A quadcopter arm carries one motor and spaces the frame's two centre plates 19.3 mm apart. Take the craft's centre and the top plate's inner face as datum. The bottom plate is held by M2.5 screws 64 mm out, 10.4 mm to either side; the top plate by screws at 64 mm, 15.2 mm to either side, and at 34.5 mm on the centre line. The top plate's edge lies at 67.6 mm, with a 6 mm wide nub to 71 mm. The motor's axis is 242.5 mm out, its seat 9.4 mm above the datum face in flight and tilted 5.5° inward, for M3 bases of 16 × 19 and 19 × 25 mm. Thrust is 15 N. Leads for a 20 A controller pass between the plates. Owners replace arms after crashes, outdoors; 80,000 a year.

At 80,000 a year the arm is moulded in PA6-GF30, in one piece from root to motor pad. It is formed round a 4 × 150 mm carbon rod, which keeps its length from shrinking, and five brass inserts, which stand repeated repairs.

Between root and pad the body is a truss with ribs 1 to 1.5 mm thick either side of a spine that wraps the rod. Two slots cross the spine where the mould held the rod. At the inner one the moment is 15 × 140.5 = 2,110 N mm, or 336 MPa if the rod took it alone, which pultruded carbon bears.

The root has two posts toward the bottom plate with a 13.4 mm tunnel between them for the leads, and an open triangular fork toward the top plate. A recess and a notch take that plate's edge and nub with 0.3 mm of play. The pad is a ring with a 4 mm web; its motor holes are oval because they are cored along the mould's draw, not square to the tilted pad.

CAD program (CadQuery, mm):

```python
"""Arm, drawn upside down: x runs outward from the craft's centre, and z = 0 lies 11.3 above the top plate's inner face in flight.
"Belly" is the side that is lowest in flight."""

import cadquery as cq
from math import cos, dist, radians, sin, sqrt, tan

REACH = 242.5  # centre to rotor axis
BOARD_T = 1.6
BELLY_Z = 32.2  # outer face of the bottom plate
POST_Z = BELLY_Z - BOARD_T  # inner face of the bottom plate
DECK_Z = 11.3  # inner face of the top plate
DRAFT = 1.0
FINE_DRAFT = 0.6
INSERT_D = 3.5
INSERT_L = 5.0
INSERT_GROOVE_D, INSERT_GROOVE_W, INSERT_COLLAR, INSERT_PIN_D = 3.0, 1.0, 0.5, 2.0
RISE = 5.5  # arm and pad rise toward the tip in flight, and so fall toward it as drawn
PAD_R, PAD_UNDER, PAD_OVER, PAD_WEB_T = 20.1, 1.3, 3.9, 4.0  # under and over the parting plane
PAD_Z = PAD_UNDER * cos(radians(RISE)) + PAD_R * sin(radians(RISE))
PAD_PLANE = cq.Workplane("XY", origin=(REACH, 0, PAD_Z)).transformed(rotate=(0, RISE, 0)).plane
PAD_DRAFT = RISE + DRAFT
PAD_RECESS_R, PAD_WINDOW_R, PAD_SPOKE_W, PAD_BORE, PAD_CORNER_R = 17.8, 16.4, 8.8, 10.4, 1.6
MOTOR_HOLE = (3.7, 3.3)  # cored along the draw, and oval so that an M3 square to the pad keeps 0.3 of play
MOTOR_PAIRS = ((16, 45), (25, 45), (19, -45))  # M3 pairs of the 16 x 19 and 19 x 25 motor bases: spacing and direction
ROOT_PARTING_Z, PARTING_LAND = 15.0, 0.5
ROOT_ROWS = [(59, 19.2, 13.9, 31.2, 31.6, 19.0, 10.0, 9.6), (67.5, 19.2, 13.9, 31.2, 31.6, 19.0, 10.0, 9.6)]
RAMP_ROWS = [ROOT_ROWS[-1], (71.5, 18.6, 14.8, 26.4, 26.8, 18.4, 10.5, 9.5), (76, 17.8, 15.4, 23.5, 23.9, 17.6, 11.2, 9.3), (80, 17.0, 15.6, 22.1, 22.5, 16.8, 11.8, 9.2)]
BEAM_ROWS = [RAMP_ROWS[-1], (100, 14.3, 13.8, 20.1, 20.6, 14.1, 13.3, 8.3), (120, 12.7, 12.4, 17.8, 18.6, 12.5, 13.3, 7.4),
             (140, 12.0, 11.7, 15.2, 16.7, 11.8, 11.6, 6.5), (160, 11.5, 11.3, 12.8, 14.8, 11.3, 9.9, 5.6), (180, 11.4, 11.2, 10.5, 12.8, 11.2, 8.1, 4.7),
             (197, 11.8, 11.6, 8.8, 11.0, 11.6, 6.5, 4.0), (214, 12.7, 12.5, 7.3, 9.2, 12.5, 4.8, 3.2)]
NECK_ROWS = [BEAM_ROWS[-1], (219.5, 13.1, 12.8, 7.0, 8.6, 12.9, 4.1, 3.1), (225, 13.8, 13.4, 8.2, 8.8, 13.6, 3.2, 2.8),
             (230.5, 15.7, 15.2, 9.3, 9.8, 15.5, 2.6, 2.2), (236, 17.4, 16.9, 9.0, 9.5, 17.2, 2.1, 1.7)]
CHEVRON, CHEVRON_H, CHEVRON_RUN = ((217.0, 3.0), (224.5, 10.5), (229.0, 10.5)), 2.5, (6.0, 1.0)  # the pad's rim runs out onto the neck as a bevelled vee
ROOT_BACK_X, SCREW_X, APEX_X = 60.2, 64.0, 34.5
POST_Y, DECK_Y = 10.4, 15.2  # inserts toward the bottom plate and toward the top plate
FORK_TIP_X, FORK_TIP_Y, FORK_Y, FORK_TOP_Z, FORK_BAR = 31.0, 4.2, 18.8, 17.0, 3.8
FORK_WINDOW_X = 38.0
DECK_EDGE_X, NUB_X, NUB_W, DECK_PLAY = 67.6, 71.0, 6.0, 0.3  # recess for the top plate
TUNNEL_W, TUNNEL_Z = 13.4, 22.7  # way for the speed controller's leads, between the posts
ROOT_CORE_Z, ROOT_CORE_SIZE, POST_CORE_D, DECK_CORE_Z = 13.5, (3.6, 13.0), 2.7, 21.0  # coring of the root
RIB_T, WINDOW_R, WINDOW_APEX_R = 0.9, 1.1, 2.6
SPINE_Y, RAIL_INSET, BRACE_RUN = 3.4, 0.6, 7.0  # centre lines of the ribs
CROSS_RIBS = (68.0, 76.0, 90.0, 102.0, 113.5)
TRUSS_NODES = (124.5, 143.5, 162.5, 182.0, 201.5, 222.0)
BLIND_POCKET_Z, CORE_PIN_D = 21.0, 2.0
CORE_PINS = ((70.2, 12.0, 25.4), (221.5, 4.6, 7.4), (223.0, 8.8, 7.2))  # tips of the pins that core thick places
ROD_D, ROD_L, ROD_SLOPE = 4.0, 150.0, 4.0
ROD_END = (219.5, 0, 5.9)
ROD_CRADLES, CRADLE_SIZE, ROD_STOP_SIZE, ROD_PIN_D = (102.0, 182.0), (2.0, 5.8), (2.6, 3.0), 2.0
EJECTOR_X, EJECTOR_D = 116.5, 3.6


def both_sides(half):
    """An outline from its points on the +y side."""
    return [*((x, -y) for x, y in half), *reversed(half)]


POST_SPOTS = [(SCREW_X, POST_Y), (SCREW_X, -POST_Y)]
DECK_SPOTS = [(SCREW_X, DECK_Y), (SCREW_X, -DECK_Y), (APEX_X, 0)]


def polygon(points, z=0):
    """A closed level outline."""
    return cq.Wire.makePolygon([cq.Vector(x, y, z) for x, y in points], close=True)


def flared_box(x, z, size, height):
    """A block on the centre line that widens with the draft, up or down from z."""
    growth = 2 * abs(height) * tan(radians(DRAFT))
    return (
        cq.Workplane("XY", origin=(x, 0, z))
        .rect(*size)
        .workplane(offset=height)
        .rect(size[0] + growth, size[1] + growth)
        .loft()
    )


def flared_pin(x, y, z, diameter, depth):
    """A round core pin with its tip at z, wider toward its foot."""
    foot_r = diameter / 2 + depth * tan(radians(FINE_DRAFT))
    return cq.Solid.makeCone(diameter / 2, foot_r, depth, cq.Vector(x, y, z), cq.Vector(0, 0, -1))


def parting_z(x):
    """The arm's parting: level at the root, then the plane of the pad."""
    return min(ROOT_PARTING_Z, PAD_Z + (REACH - x) * tan(radians(RISE)))


def rod_z(x):
    return ROD_END[2] + (ROD_END[0] - x) * tan(radians(ROD_SLOPE))


def arm_section(x, w, belly_w, belly_edge, belly_spine, motor_w, motor_edge, motor_spine):
    """A lens: two crowned faces between narrow flanks."""
    flank = [(motor_w, motor_edge), (w, parting_z(x) - PARTING_LAND), (w, parting_z(x) + PARTING_LAND), (belly_w, belly_edge)]
    return (
        cq.Workplane("YZ", origin=(x, 0, 0))
        .polyline(flank)
        .spline([(belly_w, belly_edge), (0, belly_spine), (-belly_w, belly_edge)])
        .polyline([(-y, z) for y, z in reversed(flank)])
        .spline([(-motor_w, motor_edge), (0, motor_spine), (motor_w, motor_edge)])
        .wire()
        .val()
    )


def chevron_section(depth):
    """The vee on the neck, at a depth under the pad's rim."""
    back, out = (run * depth / CHEVRON_H for run in CHEVRON_RUN)
    return (
        cq.Workplane(PAD_PLANE)
        .workplane(offset=PAD_OVER - depth)
        .polyline(both_sides([(x - REACH - back, y + out) for x, y in CHEVRON]))
        .close()
        .val()
    )


def rail_y(x):
    """Centre line of the arm's edge rib."""
    rows = RAMP_ROWS + BEAM_ROWS[1:] + NECK_ROWS[1:]
    a, b = next((a, b) for a, b in zip(rows, rows[1:]) if x <= b[0])
    return a[2] + (b[2] - a[2]) * (x - a[0]) / (b[0] - a[0]) - RAIL_INSET


def inset_triangle(corners, amount):
    """A triangle with its sides moved inward, which shrinks it about the centre of its incircle."""
    sides = [dist(corners[i - 2], corners[i - 1]) for i in range(3)]
    cx, cy = (sum(side * corner[k] for side, corner in zip(sides, corners)) / sum(sides) for k in (0, 1))
    (x0, y0), (x1, y1), (x2, y2) = corners
    incircle_r = abs((x1 - x0) * (y2 - y0) - (x2 - x0) * (y1 - y0)) / sum(sides)
    scale = 1 - amount / incircle_r
    return [(cx + scale * (x - cx), cy + scale * (y - cy)) for x, y in corners]


def truss_cell(corners, top, depth, draft, broad_apex=False):
    """The opening between three ribs, on both sides of the spine, from its top downward."""
    sections = []
    for drop in (0, depth):
        narrowing = drop * tan(radians(draft))
        cell = cq.Face.makeFromWires(polygon(inset_triangle(corners, RIB_T / 2 + narrowing), top - drop))
        if broad_apex:
            cell = cell.fillet2D(WINDOW_R - narrowing, sorted(cell.Vertices(), key=lambda v: v.Y)[1:])
            cell = cell.fillet2D(WINDOW_APEX_R - narrowing, [min(cell.Vertices(), key=lambda v: v.Y)])
        else:
            cell = cell.fillet2D(WINDOW_R - narrowing, cell.Vertices())
        sections.append(cell.outerWire())
    half = cq.Solid.makeLoft(sections)
    return [half, half.mirror("XZ")]


def truss_windows():
    """Braced bays at the root, then a Warren truss out to the pad."""
    rail, spine = (lambda x: (x, rail_y(x))), (lambda x, deeper=0: (x, SPINE_Y - deeper))
    a, b, c, d, e = CROSS_RIBS
    first = TRUSS_NODES[0]
    # One cell in the first bay, then two in each, either side of a diagonal
    cells = [(spine(a - 1), spine(b), rail(b)), (spine(b), spine(c - 2), (b, rail_y(b) - 2)), (spine(c, 1.6), rail(c), (b - 1.5, rail_y(b) + 0.5)),
             (spine(c, 1.6), rail(d), rail(c)), (spine(c + 2), spine(d), rail(d)), (spine(d), spine(e - 2), rail(d)),
             (spine(e, 1.6), rail(e), rail(d)), (spine(e, 1.6), rail(first), rail(e))]
    cells += [(spine(x - BRACE_RUN), spine(x + BRACE_RUN), rail(x)) for x in TRUSS_NODES[:-1]]
    windows = []
    for corners in cells:
        windows += truss_cell(corners, BELLY_Z, BELLY_Z, FINE_DRAFT)
    for x0, x1 in zip(TRUSS_NODES, TRUSS_NODES[1:]):
        windows += truss_cell((spine((x0 + x1) / 2, 2.0), rail(x1), rail(x0)), BELLY_Z, BELLY_Z, FINE_DRAFT, broad_apex=True)
    return cq.Workplane(obj=cq.Compound.makeCompound(windows))


def arm_body():
    """The arm's skin: root posts, beam, motor pad and the fork that carries the top plate."""
    root, *others = [cq.Solid.makeLoft([arm_section(*row) for row in rows]) for rows in (ROOT_ROWS, RAMP_ROWS, BEAM_ROWS, NECK_ROWS)]
    body = cq.Workplane(obj=root)
    for part in others:
        body = body.union(part)
    body = body.union(cq.Workplane(PAD_PLANE).circle(PAD_R).extrude(PAD_OVER + 1, taper=PAD_DRAFT))
    body = body.union(cq.Workplane(PAD_PLANE).circle(PAD_R).extrude(-PAD_UNDER - 1, taper=PAD_DRAFT))
    body = body.union(cq.Solid.makeLoft([chevron_section(depth) for depth in (CHEVRON_H, -0.2)]))

    # Flat faces: the seats of both plates, the back of the posts, both sides of the pad
    lean = (BELLY_Z - ROOT_PARTING_Z) * tan(radians(DRAFT))

    def on_pad(x, z):
        point = PAD_PLANE.toWorldCoords((x - REACH, 0, z))
        return point.x, point.z

    flats = (
        cq.Workplane("XZ", origin=(0, PAD_R + 1, 0))
        .polyline([(FORK_TIP_X, 0), (DECK_EDGE_X + DECK_PLAY + 0.2, 0), (DECK_EDGE_X + DECK_PLAY, DECK_Z), (ROOT_BACK_X, DECK_Z), (ROOT_BACK_X, FORK_TOP_Z),
                   (ROOT_BACK_X + lean, POST_Z), (RAMP_ROWS[-1][0], POST_Z), (RAMP_ROWS[-1][0], BELLY_Z + 1), (FORK_TIP_X, BELLY_Z + 1)])
        .close()
        .polyline([on_pad(NECK_ROWS[0][0], PAD_OVER), on_pad(REACH + 25, PAD_OVER), on_pad(REACH + 25, 10), on_pad(NECK_ROWS[0][0], 10)])
        .close()
        .polyline([on_pad(ROD_END[0] - 5, -5), on_pad(REACH + 25, -5), on_pad(REACH + 25, -PAD_UNDER), on_pad(NECK_ROWS[2][0], -PAD_UNDER)])
        .close()
        .extrude(2 * (PAD_R + 1))
    )
    body = body.cut(flats)

    fork = (
        cq.Sketch()
        .face(polygon(both_sides([(FORK_TIP_X, FORK_TIP_Y), (ROOT_BACK_X + 0.6, FORK_Y)])))
        .vertices("<X")
        .fillet(1)
        .reset()
    )
    for z in (FORK_TOP_Z, DECK_Z):
        body = body.union(cq.Workplane("XY", origin=(0, 0, ROOT_PARTING_Z)).placeSketch(fork).extrude(z - ROOT_PARTING_Z, taper=DRAFT))
    return body


def insert_body(length):
    """An insert before it is bored, from z = 0 downward: a collar and a straight knurl of 12 teeth each side of a groove."""
    knurl = cq.Workplane("XY").polygon(6, INSERT_D - 0.04).extrude((INSERT_GROOVE_W - length) / 2)
    return (
        cq.Workplane("XY")
        .circle(INSERT_GROOVE_D / 2)
        .extrude(-length)
        .union(knurl.union(knurl.rotate((0, 0, 0), (0, 0, 1), 30)))
        .union(cq.Workplane("XY").circle(INSERT_D / 2).extrude(-INSERT_COLLAR))
        .mirror("XY", (0, 0, -length / 2), union=True)
    )


def pad_window(depth):
    """The opening between two of the pad's spokes, at a depth under the web's face, as seen square to the pad."""
    narrowing = depth * tan(radians(PAD_DRAFT))
    r, half_spoke = PAD_WINDOW_R - narrowing, PAD_SPOKE_W / 2 + narrowing
    along = sqrt(r**2 - half_spoke**2)
    x, y = (along + half_spoke) / sqrt(2), (along - half_spoke) / sqrt(2)
    outline = (
        cq.Workplane("XY", origin=(0, 0, PAD_WEB_T - PAD_UNDER - depth))
        .moveTo(half_spoke * sqrt(2), 0)
        .lineTo(x, -y)
        .threePointArc((r, 0), (x, y))
        .close()
        .val()
    )
    window = cq.Face.makeFromWires(outline)
    return window.fillet2D(PAD_CORNER_R - narrowing, window.Vertices()).outerWire()


def pad_openings():
    """Recess, windows and bore of the pad, and the motor's screw holes."""
    web_z = PAD_WEB_T - PAD_UNDER
    pad = (
        cq.Workplane("XY", origin=(0, 0, PAD_OVER + 1))
        .circle(PAD_RECESS_R)
        .extrude(web_z - PAD_OVER - 1, taper=PAD_DRAFT)
        .union(cq.Workplane("XY", origin=(0, 0, web_z)).circle(PAD_BORE / 2).extrude(-PAD_WEB_T - 1, taper=PAD_DRAFT))
    )
    window = cq.Workplane(obj=cq.Solid.makeLoft([pad_window(depth) for depth in (0, PAD_WEB_T + 1)]))
    for angle in (0, 90, 180, 270):
        pad = pad.union(window.rotate((0, 0, 0), (0, 0, 1), angle))
    pad = cq.Workplane(obj=pad.val().moved(cq.Location(PAD_PLANE)))

    spots = []
    for spacing, angle in MOTOR_PAIRS:
        for r in (spacing / 2, -spacing / 2):
            spot = PAD_PLANE.toWorldCoords((r * cos(radians(angle)), r * sin(radians(angle)), web_z - PAD_WEB_T / 2))
            spots.append((spot.x, spot.y))
    return pad.union(cq.Workplane("XY").pushPoints(spots).slot2D(*MOTOR_HOLE).extrude(PAD_Z + PAD_OVER + 1))


def arm_openings():
    """All that opens toward the belly, in groups: truss, pad, root, and the cradles that held the rod in the mould."""
    fork_window = (
        cq.Sketch()
        .face(polygon(both_sides([(FORK_WINDOW_X, FORK_TIP_Y - 0.6), (ROOT_BACK_X - 0.3, FORK_Y - FORK_BAR - 0.8)])))
        .vertices()
        .fillet(1.2)
        .reset()
    )
    root_core = cq.Sketch().rect(*ROOT_CORE_SIZE).vertices().fillet(1).reset()
    tunnel_top_y = TUNNEL_W / 2 + (BELLY_Z - TUNNEL_Z) * tan(radians(DRAFT))
    root = (
        cq.Workplane("YZ", origin=(ROOT_ROWS[0][0] - 2, 0, 0))
        .polyline([(-TUNNEL_W / 2, TUNNEL_Z), (TUNNEL_W / 2, TUNNEL_Z), (tunnel_top_y, BELLY_Z), (-tunnel_top_y, BELLY_Z)])
        .close()
        .extrude(RAMP_ROWS[-1][0] - ROOT_ROWS[0][0] + 5)
        .union(cq.Workplane("XY", origin=(0, 0, FORK_TOP_Z + 0.1)).placeSketch(fork_window).extrude(DECK_Z - FORK_TOP_Z - 1, taper=DRAFT))
        .union(cq.Workplane("XY", origin=(SCREW_X, 0, TUNNEL_Z)).placeSketch(root_core).extrude(ROOT_CORE_Z - TUNNEL_Z, taper=DRAFT))
        .union(cq.Workplane("XY", origin=(APEX_X, 0, DECK_Z + INSERT_L)).circle(POST_CORE_D / 2).extrude(FORK_TOP_Z - DECK_Z))
    )

    cradles = (
        cq.Workplane(PAD_PLANE)
        .workplane(offset=PAD_OVER - 0.7)
        .moveTo(EJECTOR_X - REACH, 0)
        .circle(EJECTOR_D / 2)
        .extrude(2)
    )
    for x, size in (*((x, CRADLE_SIZE) for x in ROD_CRADLES), (ROD_END[0] + 1, ROD_STOP_SIZE)):
        cradles = cradles.union(flared_box(x, rod_z(x) + 0.8, size, 8))
    return truss_windows(), pad_openings(), root, cradles


def arm_pockets():
    """All that opens toward the motor side: the pins through and behind the inserts, the notch for the top plate's nub, blind truss cells and the pins under the rod."""
    a, b = CROSS_RIBS[:2]
    pockets = cq.Workplane("XY", origin=(0, 0, DECK_Z)).pushPoints(DECK_SPOTS[:2]).circle(INSERT_PIN_D / 2).extrude(DECK_CORE_Z - DECK_Z)
    for x, y in POST_SPOTS:
        pockets = pockets.union(flared_pin(x, y, POST_Z - INSERT_L, POST_CORE_D, POST_Z - INSERT_L - DECK_Z + 1))
    pockets = pockets.union(flared_box(DECK_EDGE_X, DECK_Z, (2 * (NUB_X + DECK_PLAY - DECK_EDGE_X), NUB_W + 2 * DECK_PLAY), -4))
    blind_corners = ((a + 0.8, SPINE_Y + 4.6), (b - 0.4, rail_y(b) + 1.4), (a + 0.8, rail_y(b) + 1.4))
    for cell in truss_cell(blind_corners, BLIND_POCKET_Z, BLIND_POCKET_Z - DECK_Z + 4, -FINE_DRAFT):
        pockets = pockets.union(cq.Workplane(obj=cell))
    for x, y, z in CORE_PINS:
        for side in (y, -y):
            pockets = pockets.union(flared_pin(x, side, z, CORE_PIN_D, z))
    for x in ROD_CRADLES:
        pockets = pockets.union(cq.Workplane("XY", origin=(x, 0, rod_z(x) - 1)).circle(ROD_PIN_D / 2).extrude(-7))
    return pockets


def make_arm_rod():
    return cq.Workplane("XY", origin=ROD_END).transformed(rotate=(0, ROD_SLOPE - 90, 0)).circle(ROD_D / 2).extrude(ROD_L)


arm = arm_body()
for tool in (*arm_openings(), arm_pockets(), make_arm_rod()):
    arm = arm.cut(tool)

post_insert = insert_body(INSERT_L)
deck_insert = post_insert.rotate((0, 0, 0), (0, 1, 0), 180)
for x, y in POST_SPOTS:
    arm = arm.cut(post_insert.translate((x, y, POST_Z)))
for x, y in DECK_SPOTS:
    arm = arm.cut(deck_insert.translate((x, y, DECK_Z)))

result = arm
```
